A lecturer curls a finger of a see-through model hand by drawing this part out of the wrist by up to 30 mm. It slides through a straight gate 2.6 mm wide and 1.3 mm high, which runs from a stop wall to the wrist's rear edge, up to 12.3 mm further back (stroke and gate together come to 41.3 mm at most, as the longest of each are on different fingers); ahead of the wall is a lane at least 4.5 mm wide, open at the top, where a 2 × 0.5 mm elastic strap is looped on and pulls with up to 13 N. The wall must end the stroke even under a 25 N tug, the outer end needs about 50 mm to grip at rest and heads 3° away from the thumb to gather with its neighbours, and 40 a year are made.

Everything this part does fits in one flat outline, so I laser-cut it from 1 mm clear PET sheet. At 1 mm it has 0.3 mm of play in the height of the gate.

The head is 4.2 mm wide, so it overlaps the 2.6 mm gate by 0.8 mm on each side and stops on the wall. An eye 2.2 mm wide takes the strap flat and leaves 1 mm of PET on either side: 13 N over 2 mm² is 6.5 MPa. Behind the head the strand is 2 mm wide, and a 25 N tug gives 12.5 MPa there.

The first 42 mm are straight. That covers the stroke plus the gate, 41.3 mm at most, so the bend never enters the gate. Beyond it the strand turns by 3° on a 40 mm radius and runs on to a total of 53.2 mm for the fingers, round end included. Its tail thickens to 2.4 mm, still narrow enough to be threaded through the gate from inside, tail first.

The model, in CadQuery:

```python
"""Pull strand."""

import math

import cadquery as cq

TENDON_W = 2.0

STRAND_T = 1.0
STRANDS = {
    "Pull strand": (42, -3, 16),
    "Ring pull strand": (41, -6, 17),
    "Little pull strand": (40, -12, 32),
    "Thumb pull strand": (21, 5, 11),
}
STRAND_CURVE_R = 40
TAIL_W = 2.4
TAIL_L = 52  # from the end of the lead to the centre of the tail's round end
HEAD_L, HEAD_W, HEAD_R = 3.8, 4.2, 0.2
EYE_L, EYE_W = 1.2, TENDON_W + 0.2
name = "Pull strand"

# lead: straight, from the head through the gate
# curve: degrees toward the thumb: it gathers the tails
# splice: from the end of the lead to where the tail thickens
lead, curve, splice = STRANDS[name]
angle = math.radians(curve)
curve_l = STRAND_CURVE_R * abs(angle)
run_l = TAIL_L - curve_l
tail_start = splice - curve_l

# the straight run after the curve, with x along it
run = cq.Plane(
    origin=(
        lead + STRAND_CURVE_R * math.sin(abs(angle)),
        math.copysign(STRAND_CURVE_R * (1 - math.cos(angle)), angle),
        0,
    ),
    xDir=(math.cos(angle), math.sin(angle), 0),
    normal=(0, 0, 1),
)


def on_run(x, y):
    """A point of the run, in the part's frame."""
    point = run.toWorldCoords((x, y, 0))
    return point.x, point.y


tendon = (
    cq.Workplane("XY")
    .moveTo(0, -TENDON_W / 2)
    .lineTo(lead, -TENDON_W / 2)
    .tangentArcPoint(on_run(0, -TENDON_W / 2), relative=False)
    .lineTo(*on_run(run_l, -TENDON_W / 2))
    .lineTo(*on_run(run_l, TENDON_W / 2))
    .lineTo(*on_run(0, TENDON_W / 2))
    .tangentArcPoint((lead, TENDON_W / 2), relative=False)
    .lineTo(0, TENDON_W / 2)
    .close()
    .extrude(STRAND_T)
)

tail = (
    cq.Workplane(run)
    .center((tail_start + run_l) / 2, 0)
    .slot2D(run_l - tail_start + TAIL_W, TAIL_W)
    .extrude(STRAND_T)
)

head = (
    cq.Workplane("XY", origin=(-HEAD_L / 2, 0, 0))
    .box(HEAD_L, HEAD_W, STRAND_T, centered=(True, True, False))
    .edges("|Z")
    .fillet(HEAD_R)
)
eye = (
    cq.Workplane("XY", origin=(-HEAD_L / 2, 0, 0))
    .box(EYE_L, EYE_W, STRAND_T, centered=(True, True, False))
    .edges("|Z")
    .fillet(HEAD_R)
)

result = tendon.union(tail).union(head.cut(eye))
```
